- Job: the front half of a round floor robot's skin. It feels furniture by sliding back 3 mm, and must also answer slanting hits.
- Datum: floor z = 0, middle of the body, front −y, mm.
- Guides on the housing: round posts of 5.4 at (±84, −83.5), with a shoulder above at z = 54.1 and an 8.5 screw flange below at z = 51.9.
- Two sprung levers push it forward. Their round noses, radius 2.5, stand at (±66, −110), z 17.5 to 22.5, and 0.2 further forward until the bumper is on. Bumper and housing are lowered over them together.
- The deck above has radius 132 and its underside at z = 60. The base's rim below has radius 137 and its top at z = 17.
- Rear skin begins at y = 7, at radius 133.8.
- Base ribs at x = ±38, y = −129.4, up to z = 21.5, can take hard knocks.
- Outer radius at most 155. Robot: 840 g at 0.22 m/s. Yearly need: 100,000.

I make it a half ring of ABS, 1.8 mm thick and 140 in outer radius, injection moulded. A lip at the top runs in under the deck, so no slit opens as it slides straight back.

Two tabs reach back to the posts. Each has a slot 8.5 long, which is the post plus 3 mm of travel, so the slot's ends are the stops. The slot is 6.0 wide at rest and 6.8 when pushed home, which lets a hit at one side swing the ring by 1°. The far end, 84 mm behind the posts, then moves out 1.5 mm. The lip reaches only 0.5 under the deck, so a slit of about 1 mm shows there until the ring springs back.

Behind the wall, two ribs end in pads 5 wide that push the lever noses. The noses stand slightly forward before assembly, so a square pad could land on top of them. A ramp 2 mm high, cut back 0.9 at the pad's foot, presses them back instead.

The wall lies a little over 3 mm ahead of the base's ribs, so a hard knock on its foot ends there. In the lip, at radius 133.8, the ends stop at y = 1, 6 mm short of the rear skin. Further out the wall runs on to y = 2 to 2.5, but the rear skin falls back faster, so the gap there is about 8 mm.

The model, in CadQuery:

```python
"""Bumper."""

import math
import cadquery as cq

THIN = 1.5
RIB = 1.2
DRAFT = 1
SMALL_COVE = THIN / 2
TOP = 62
CREASE = 50
SEAM = 17
BUMPER_R = 140
GAP_R = 133.8
GAP_FRONT = 1
GAP_FLARE = (0.3, 0.8)
END_DRAFT = 0.55  # of the bumper's end faces, to both sides of the parting that crosses them
BUMPER_FOOT, BUMPER_TOP, BUMPER_LIP, BUMPER_WALL, BUMPER_TRAVEL = 17.5, 59.7, 131.5, 1.8, 3
BUMPER_SHOULDER, BUMPER_BROW = [(BUMPER_R - 0.4, CREASE), (BUMPER_LIP + 4.2, BUMPER_TOP)], 2  # its slope, and the radius at its top
TAB_X, TAB_W, TAB_STEP, TAB_Z, SLEEVE_Y, SLEEVE_D = 84, 13, -93.5, 52, -83.5, 5.4  # the bumper's slotted tabs
TAB_LEAN = 0.4  # of the step in each tab
TAB_PLAY = 0.3, 0.7  # to each side, at rest and pushed home, so that a slanting hit swings the bumper
NOSE_X, NOSE_Y, NOSE_R, PAD_W, PAD_RAMP = 66, -110, 2.5, 5, 2  # the levers' noses, and the bumper's pads that push them


def both(*spots):
    """Each spot and its mirror image."""
    return [(side * x, y) for x, y in spots for side in (1, -1)]


def nearest(items, *points):
    return [min(items, key=lambda item: item.distance(cq.Vertex.makeVertex(*point))) for point in points]


def spread(height, draft):
    """How far a drafted face moves sideways over a height."""
    return height * math.tan(math.radians(draft))


def turned(*corners):
    """Revolves an outline of (radius, height) about z."""
    return cq.Workplane("YZ").polyline(corners).close().revolve(360, (0, 0, 0), (0, 1, 0))


def bar(x, width, y0, y1, z0, z1, draft):
    """A bar along y; its width holds at the height z0, and grows toward z1."""
    w0 = width / 2
    w1 = w0 + spread(z1 - z0, draft)
    return (
        cq.Workplane("XZ", origin=(x, y1, 0))
        .polyline([(-w0, z0), (w0, z0), (w1, z1), (-w1, z1)])
        .close()
        .extrude(y1 - y0)
    )


def gap_line(y, slope):
    """Six corners round all that lies ahead of a line which passes the gaps at y and flares rearward."""
    return [(side * x, y + slope * (x - GAP_R) if rear else -150) for side in (1, -1) for x, rear in ((150, False), (150, True), (126, True))[::side]]


END_X = math.sqrt(BUMPER_R**2 - (GAP_FRONT + GAP_FLARE[0] * (BUMPER_R - GAP_R))**2)  # the outer corner of each end, at the foot
END_LEAN = math.tan(math.radians(END_DRAFT)) * math.hypot(1, GAP_FLARE[0])  # of the end faces, along y
END_Y = GAP_FRONT + GAP_FLARE[0] * (END_X - GAP_R) - (CREASE - BUMPER_FOOT) * END_LEAN

foot, under, pad = BUMPER_FOOT, BUMPER_TOP - BUMPER_WALL, NOSE_Y - NOSE_R - 0.06

# ribs with pads that push the levers
grow = spread(under - foot, 0.55)
pads = bar(NOSE_X, PAD_W, -120, -105, foot, under, 0.55).intersect(
    cq.Workplane("YZ")
    .polyline([(pad - RIB, foot), (pad, foot), (pad + grow, under), (pad - RIB - grow, under)])
    .close()
    .extrude(100)
)
ribs = bar(NOSE_X, RIB, -130, pad - 0.5, foot, under, 0.55).union(pads).mirror("YZ", union=True)

room = turned(
    (0, foot),
    (BUMPER_R - BUMPER_WALL, foot),
    (BUMPER_R - BUMPER_WALL - 0.4, CREASE - 0.3),
    (BUMPER_LIP + 2.9, under),
    (0, under),
).cut(ribs)
roots = both(*[(NOSE_X + k * RIB, y) for k in (-1, 1) for y in (pad - RIB - 0.5, -math.sqrt((BUMPER_R - BUMPER_WALL - 0.5)**2 - (NOSE_X + k * RIB)**2))])
room = room.newObject(nearest(room.edges().vals(), *[(x, y, foot + 15) for x, y in roots])).fillet(SMALL_COVE)

# ramps at their feet press the levers back as the top is lowered
ramps = (
    cq.Workplane("YZ")
    .polyline([(pad - 0.9, foot), (pad + 0.5, foot), (pad + 0.5, foot + PAD_RAMP * 1.4 / 0.9)])
    .close()
    .extrude(NOSE_X + PAD_W, both=True)
)
room = room.union(ramps)

# stepped and slotted
step, back = TAB_STEP + BUMPER_WALL, SLEEVE_Y + 6
tab_profile = (
    cq.Workplane("YZ")
    .polyline([
        (-120, BUMPER_TOP),
        (-120, under),
        (TAB_STEP - TAB_LEAN, under),
        (TAB_STEP, TAB_Z),
        (back, TAB_Z),
        (back + spread(BUMPER_WALL, DRAFT), TAB_Z + BUMPER_WALL),
        (step, TAB_Z + BUMPER_WALL),
        (step - TAB_LEAN, BUMPER_TOP),
    ])
    .close()
    .extrude(150)
)
tab_height = BUMPER_TOP - TAB_Z
tab_round = cq.Solid.makeCone(
    BUMPER_LIP + 1.5, BUMPER_LIP + 1.5 + spread(tab_height, DRAFT), tab_height, cq.Vector(0, 0, TAB_Z), cq.Vector(0, 0, 1)
)
flare, end = (TAB_PLAY[1] - TAB_PLAY[0]) / BUMPER_TRAVEL, SLEEVE_D / 2 + 0.04
slot = (
    cq.Workplane("XY", origin=(TAB_X, SLEEVE_Y, TAB_Z))
    .polyline([(side * (SLEEVE_D / 2 + TAB_PLAY[0] - flare * y), y) for side in (1, -1) for y in (-BUMPER_TRAVEL - end, end)[::side]])
    .close()
    .extrude(BUMPER_WALL)
    .edges("|Z")
    .fillet(2.5)
)
tabs = (
    bar(TAB_X, TAB_W, -120, -60, TAB_Z, BUMPER_TOP, DRAFT)
    .intersect(tab_profile)
    .intersect(tab_round)
    .cut(slot)
    .mirror("YZ", union=True)
)

ends = cq.Solid.extrudeLinear(
    cq.Wire.makePolygon(
        [cq.Vector(x, y, SEAM) for x, y in gap_line(GAP_FRONT + (SEAM - CREASE) * END_LEAN, GAP_FLARE[0])], close=True
    ),
    [],
    cq.Vector(0, (TOP - SEAM) * END_LEAN, TOP - SEAM),
)
# the outer edge of each end is drafted the other way, so that the parting slants across it
end_edges = (
    cq.Workplane("YZ")
    .polyline([(-150, foot), (END_Y, foot), (END_Y - spread(TOP - foot, END_DRAFT), TOP), (-150, TOP)])
    .close()
    .extrude(150, both=True)
)

bumper = (
    turned((0, foot), (BUMPER_R, foot), *BUMPER_SHOULDER, (BUMPER_LIP, BUMPER_TOP), (BUMPER_LIP, under), (0, under))
    .edges("%CIRCLE")
    .filter(lambda e: abs(e.radius() - BUMPER_SHOULDER[0][0]) < 1e-3)
    .fillet(4)
    .edges("%CIRCLE")
    .filter(lambda e: abs(e.radius() - BUMPER_SHOULDER[1][0]) < 1e-3)
    .fillet(BUMPER_BROW)
    .cut(room)
    .intersect(ends)
    .intersect(end_edges)
    .union(tabs)
)

result = bumper
```
